This part carries the works of a dusty, 10 mm thick wing servo (3,000 a year), clamped between cases of 30 x 10 mm plan at heights 0 and 9.3 mm by M1.4 screws at (±13.6, ±3.6); their round-ended rooms, centred at x = −8.3 and 8.5, have radii of 4.3 below and 4.6 above. On the mid-plane it takes a 10 mm motor at x = −8.3 (face at height 2.3, nose 3.5 across, M1.4 screws at y = ±2.85), gear pins of 1.2 at −2.9 and 1.5 at 2.5, whose gears, up to 8.7 across, start at heights 3.6 and 4.9, and at 8.5 a 6 x 1.8 bearing from height 2.4 under a 3 mm shaft. A 7.2 mm sensor backs that bearing, its flange at height 1.7 with M1.4 screws at (−5.1, ±2.2) and (4.7, 0) from the shaft, whose 1.5 mm stop pin, at radius 2.5 and reaching from height 10.5 down to 9, must stop 95° each way against 0.71 N m. A label glued on each face covers x = −12.1 to −1.1, from the lower case up to height 7.7.

Most of what sets the gears' centres is here, so I mill it from 6061-T6, with the gear deck cut from above and the motor and sensor rooms from below, then anodise it.

The motor is as thick as the case, so its 10.1 mm bore opens into a 4 mm window on each face, which the label closes against dust. The gear room is 9.2 mm wide: 0.25 mm of air round the largest wheel, 0.4 mm of wall. Its floor steps down for the first gear. Both pins are pressed in 0.02 mm tight, with 1.0 and 1.5 mm of their length in solid metal below that step.

The stop pin runs in a 1.8 mm track. At stall it pushes with 0.71 N m / 2.5 mm = 284 N. Beside the 4 mm way for the shaft, the track's end meets 1.35 x 1.2 mm of the pin: 175 MPa, under two thirds of the alloy's yield.

Raised lips above and rails below fit the neighbouring rooms with 0.04 mm of play and locate all three cases.

The model, in CadQuery:

```python
"""Middle case."""

from math import asin, cos, degrees, radians, sin
import cadquery as cq

LENGTH, THICK, CORNER_R = 30, 10, 1
MIDDLE_H = 9.3
LEAD_IN = 0.2  # chamfer at seats and lips
SCREW_X, SCREW_Y = 13.6, 3.6
SCREWS = [(sx * SCREW_X, sy * SCREW_Y) for sx in (-1, 1) for sy in (-1, 1)]
THREAD, THREAD_PITCH, CLEARANCE_HOLE = 1.4, 0.3, 1.5  # M1.4
OUTPUT_X = 8.5
PIN_B_X = OUTPUT_X - 6
PIN_A_X = PIN_B_X - 5.4
MOTOR_X = PIN_A_X - 5.4
STOP_ANGLE = 95
FIRST_FACE = 0.7
SECOND_FACE = 1.1
THIRD_FACE = 1
FOURTH_FACE = 2.1
WHEEL_GAP = 0.4
NOSE_H = 0.2
PIN_A_D = 1.2
PIN_A_SEAT = 1
PIN_B_D = 1.5
PIN_B_SEAT = 1.5
PRESS_FIT = 0.01
PIN_CHAMFER = 0.1
PIN_PRESS = 0.02  # a pin's seat is bored so much smaller than the pin, on the diameter
POT_Z, UNDER_DECK = 1.7, 2.3
LOW_DECK, MOTOR_DECK = UNDER_DECK + 1.3, UNDER_DECK + 2
HIGH_DECK = LOW_DECK + NOSE_H + FIRST_FACE + WHEEL_GAP
THIRD_Z = HIGH_DECK + SECOND_FACE + WHEEL_GAP
FOURTH_Z = THIRD_Z + THIRD_FACE + WHEEL_GAP
OUTPUT_GEAR_Z = FOURTH_Z + NOSE_H + FOURTH_FACE + WHEEL_GAP
PIN_A_Z, PIN_B_Z = LOW_DECK - PIN_A_SEAT, LOW_DECK - PIN_B_SEAT
GEAR_ROOM_R = 4.6
MOTOR_ROOM_R = 3.9
LIP_H, LIP_PLAY = 0.8, 0.04
TOWER_X, TOWER_TOP, NECK_SLOT = OUTPUT_X - 2.5, OUTPUT_GEAR_Z - 0.15, 4
STOP_PIN_D = 1.5
STOP_PIN_R = 2.5
STOP_PIN_OUT = 1.5
TRACK_W = 1.8
TRACK_FLOOR = OUTPUT_GEAR_Z - STOP_PIN_OUT - 0.2
TRACK_ANGLE = STOP_ANGLE - degrees(asin((TRACK_W - STOP_PIN_D) / 2 / STOP_PIN_R))
POT_ROOM_R = 3.65
BOARD_ROOM_R = 4.3
RAIL_X, RAIL_GAP = -2.5, 4.4  # where the lower lips begin, and the way between them for the lead
MOTOR_BORE = 10.1
WINDOW_W = 4
LOWER_BEARING = (2.5, 6, 1.8, 7, False)  # 682X
LOWER_SEAT = LOWER_BEARING[1] - PRESS_FIT
LOWER_BEARING_Z = POT_Z + 0.7
SHAFT_Z = LOWER_BEARING_Z - 0.5
NECK_FROM = LOWER_BEARING_Z + LOWER_BEARING[2] - SHAFT_Z
MOTOR_NOSE_D = 3.5
MOTOR_SCREW_Y = 2.85
POT_SCREW_X = -5.1
POT_SCREW_Y = 2.2
POT_TAB_X = 4.7
POT_TAB_ROOM_R = 1.3
POT_TAP_DEPTH = 3.7
POT_DRILL_DEPTH = 4.3
MOTOR_SCREWS = [(MOTOR_X, side * MOTOR_SCREW_Y) for side in (-1, 1)]
POT_HOLES = [(POT_SCREW_X, -POT_SCREW_Y), (POT_SCREW_X, POT_SCREW_Y), (POT_TAB_X, 0)]
POT_SCREWS = [(OUTPUT_X + x, y) for x, y in POT_HOLES]


def slot_sketch(from_x, to_x, radius, z):
    """A round-ended room between two of the axes, at height z."""
    return cq.Workplane("XY", origin=((from_x + to_x) / 2, 0, z)).slot2D(to_x - from_x + 2 * radius, 2 * radius)


case = cq.Workplane("XY").box(LENGTH, THICK, MIDDLE_H, centered=(True, True, False)).edges("|Z").fillet(CORNER_R)

# A lip at the motor end and a tower round the output locate the top case
for x, top, cut_x, side in ((MOTOR_X, MIDDLE_H + LIP_H, MOTOR_X, -1), (OUTPUT_X, TOWER_TOP, TOWER_X, 1)):
    kept = cq.Workplane("XY", origin=(cut_x + side * LENGTH / 2, 0, MIDDLE_H)).box(
        LENGTH, THICK, MIDDLE_H, centered=(True, True, False)
    )
    lip = (
        cq.Workplane("XY", origin=(x, 0, MIDDLE_H))
        .circle(GEAR_ROOM_R - LIP_PLAY)
        .extrude(top - MIDDLE_H)
        .faces(">Z")
        .edges()
        .chamfer(LEAD_IN)
        .intersect(kept)
    )
    case = case.union(lip)

# Two rails locate the bottom case
rails = (
    slot_sketch(MOTOR_X, OUTPUT_X, BOARD_ROOM_R - LIP_PLAY, 0)
    .extrude(-LIP_H)
    .faces("<Z")
    .edges()
    .chamfer(LEAD_IN)
    .intersect(cq.Workplane("XY", origin=(RAIL_X + LENGTH / 2, 0, 0)).rect(LENGTH, THICK).extrude(-LIP_H))
    .cut(cq.Workplane("XY").rect(LENGTH, RAIL_GAP).extrude(-LIP_H))
)
case = case.union(rails)

# Gear room, stepped down for the first wheel and the motor pinion
case = case.cut(slot_sketch(PIN_A_X, PIN_B_X, GEAR_ROOM_R, HIGH_DECK).extrude(MIDDLE_H))
case = case.cut(slot_sketch(MOTOR_X, PIN_A_X, MOTOR_ROOM_R, MOTOR_DECK).extrude(MIDDLE_H))
# The step ends on pin B's axis and only cradles the pin; both seats lie in solid metal under the first wheel's floor
case = case.cut(slot_sketch(PIN_A_X, PIN_B_X - GEAR_ROOM_R, GEAR_ROOM_R, LOW_DECK).extrude(MIDDLE_H))
for x, deck, pin, floor in ((PIN_A_X, LOW_DECK, PIN_A_D, PIN_A_Z), (PIN_B_X, HIGH_DECK, PIN_B_D, PIN_B_Z)):
    case = (
        case.copyWorkplane(cq.Workplane("XY", origin=(x, 0, deck)))
        .pushPoints([(0, 0)])
        .cskHole(pin - PIN_PRESS, pin + 2 * PIN_CHAMFER, 90, deck - floor)
    )

# Way for the output shaft, and the track whose ends stop its pin
case = case.cut(slot_sketch(PIN_B_X, OUTPUT_X, NECK_SLOT / 2, HIGH_DECK).extrude(MIDDLE_H))
track_x = STOP_PIN_R * cos(radians(TRACK_ANGLE))
track_y = STOP_PIN_R * sin(radians(TRACK_ANGLE))
track = (
    cq.Workplane("XY", origin=(OUTPUT_X, 0, TRACK_FLOOR))
    .moveTo(track_x, -track_y)
    .threePointArc((STOP_PIN_R, 0), (track_x, track_y))
    .lineTo(0, 0)
    .close()
    .offset2D(TRACK_W / 2, "arc")
    .extrude(TOWER_TOP)
)
case = case.cut(track)

# From below: motor bore with its windows, room for the potentiometer, seat of the lower bearing
under_motor = cq.Workplane("XY", origin=(MOTOR_X, 0, UNDER_DECK))
case = case.cut(under_motor.circle(MOTOR_BORE / 2).extrude(-MIDDLE_H))
case = case.cut(cq.Workplane(under_motor.plane).rect(WINDOW_W, THICK).extrude(-MIDDLE_H))
case = case.cut(slot_sketch(MOTOR_X, OUTPUT_X, POT_ROOM_R, POT_Z).extrude(-MIDDLE_H))
case = case.cut(slot_sketch(OUTPUT_X, OUTPUT_X + POT_TAB_X, POT_TAB_ROOM_R, POT_Z).extrude(-MIDDLE_H))
case = (
    case.copyWorkplane(cq.Workplane(cq.Plane(origin=(OUTPUT_X, 0, POT_Z), xDir=(1, 0, 0), normal=(0, 0, -1))))
    .pushPoints([(0, 0)])
    .cskHole(LOWER_SEAT, LOWER_SEAT + 2 * LEAD_IN, 90, SHAFT_Z + NECK_FROM - POT_Z)
)
case = (
    case.copyWorkplane(cq.Workplane("XY", origin=(0, 0, TOWER_TOP)))
    .pushPoints([(OUTPUT_X, 0)])
    .hole(NECK_SLOT)
    .pushPoints([(MOTOR_X, 0)])
    .hole(MOTOR_NOSE_D)
    .pushPoints(SCREWS + MOTOR_SCREWS)
    .hole(CLEARANCE_HOLE)
)
for diameter, depth in ((THREAD, POT_TAP_DEPTH), (THREAD - THREAD_PITCH, POT_DRILL_DEPTH)):
    case = case.cut(
        cq.Workplane("XY", origin=(0, 0, POT_Z)).pushPoints(POT_SCREWS).circle(diameter / 2).extrude(depth)
    )

result = case
```
